- The pin on which a machine's rear axle beam rocks by about 2 degrees each way as the wheels follow the floor.
- Datum: the outer face of the chassis's rear plate, measuring forward.
- The pin passes the 5 mm rear plate, then the beam from 6 to 56 mm, then a 40 mm square tube with 3 mm walls from 57 to 97 mm. Plate and tube have reamed 16 mm holes.
- The beam has a lined bush at each end, 16 mm bore and 20 mm long.
- Load: up to 2,000 N across the pin, through the two bushes. The beam runs on castors, so the load acts up to 35 mm in front of or behind the beam's middle as they swivel. Hardly any force along it.
- It must go in from behind and come out again for service; the far end is reached from below.
- Dust and wet mortar. 200 needed yearly.

A plain headed pin does this job: the head stops it at the rear plate, and an E-clip holds the far end, where there is almost no axial force. It goes in from behind and comes out once the clip is off.

The shank is 15.94 mm, 0.06 mm under the holes, so it slides in by hand and the bushes run freely. The bushes' middles are 30 mm apart. With the wheels 35 mm behind the beam's middle, the rear bush carries 1,000 + 2,000 × 35 / 30 = 3,333 N, and the front one 1,333 N the other way. The rear plate then takes 2,232 N at 13.5 mm from the rear bush. That is 30 N m, or 76 MPa in the shank, and 10 MPa on the bush lining; both bear it easily.

The clip's 12 mm groove starts at 98.5 mm, 1.5 mm beyond the tube, and the pin ends at 102.5 mm. Plate and tube are welded in and can stand 1 mm further apart than drawn; the tube would then cover up to 0.7 mm of a groove that starts only 0.3 mm beyond it, and the clip would not go on. Here 0.5 mm stays free. With plate and tube in their drawn places the pin can shift about 1.5 mm endways, and its full shank still fills both. The head is 36 × 8 mm.

It is turned from C45 bar, a harder running surface than mild steel, then tumbled and zinc plated against wet mortar.

The part in OpenSCAD (millimetres):

```openscad
// Axle pin.

$fn = 96;

LEAD = 0.5;  // lead-in chamfer
PLAY = 0.06;  // a running fit's clearance, off the shaft
CLIP_GROOVE = 12;  // DIN 6799
CLIP_THICKNESS = 1.3;
BASE_L = 430;
TUBE = 40;
CROSS_TUBE_Y = 353;
AXLE_PIN_D = 16;
AXLE_HEAD_D = 36;
AXLE_HEAD_H = 8;
AXLE_SPARE = 1.2;  // plate and tube are welded in, and can stand 1 mm further apart
AXLE_GRIP = BASE_L - CROSS_TUBE_Y + TUBE / 2 + AXLE_SPARE;

// The end of a pin from z on: the groove for its E-clip, a land and a lead-in.
function clip_end(d, groove, thickness, z) =
    let (w = thickness + 0.05)
    [
        [d / 2, z],
        [groove / 2, z],
        [groove / 2, z + w],
        [d / 2, z + w],
        [d / 2, z + 4 - LEAD],
        [d / 2 - LEAD, z + 4]
    ];

// A pin along Z from under its head.
module headed_pin(d, grip, head_d, head_h, groove, thickness) {
    r = (d - PLAY) / 2;
    end_z = grip + 0.3;
    rotate_extrude()
        polygon(concat(
            [
                [0, -head_h],
                [head_d / 2 - LEAD, -head_h],
                [head_d / 2, LEAD - head_h],
                [head_d / 2, 0],
                [r, 0]
            ],
            clip_end(2 * r, groove, thickness, end_z),
            [[0, end_z + 4]]
        ));
}

headed_pin(AXLE_PIN_D, AXLE_GRIP, AXLE_HEAD_D, AXLE_HEAD_H, CLIP_GROOVE, CLIP_THICKNESS);
```
